- Sits between a vise's clamping screw and its cast iron jaw, so that the turning screw does not wear into the iron.
- Lies loose in a blind bore of 16 mm diameter with a flat floor.
- The screw's tip is hardened steel, 15.8 mm in diameter, with a crown of 60 mm radius. It presses on the pad's middle with 5 kN while turning slowly.
- Up to 2 mm of axial room between floor and tip.
- Greased by hand at assembly; must be replaceable.
- 3,000 a year.

A 60 mm crown pressed on flat steel with 5 kN touches over a circle of only about 2.5 mm, a mean pressure near 1,000 MPa. That needs a hard surface, so the pad is cut by laser from spring steel strip that is already hard. No heat treatment follows that could warp it.

At 1.5 mm thick it spreads the load to a circle of roughly 5.5 mm on the bore's floor, about 210 MPa in compression, which cast iron bears.

The disc is 15.5 mm in diameter, 0.25 mm clear of the bore all round. It drops in easily and still stays under the crown. Both faces are alike, so it cannot be fitted the wrong way up.

CAD program (CadQuery, mm):

```python
"""Thrust pad."""

import cadquery as cq

THRUST_PAD_D, THRUST_PAD_T = 15.5, 1.5

result = cq.Workplane("XY").circle(THRUST_PAD_D / 2).extrude(THRUST_PAD_T)
```
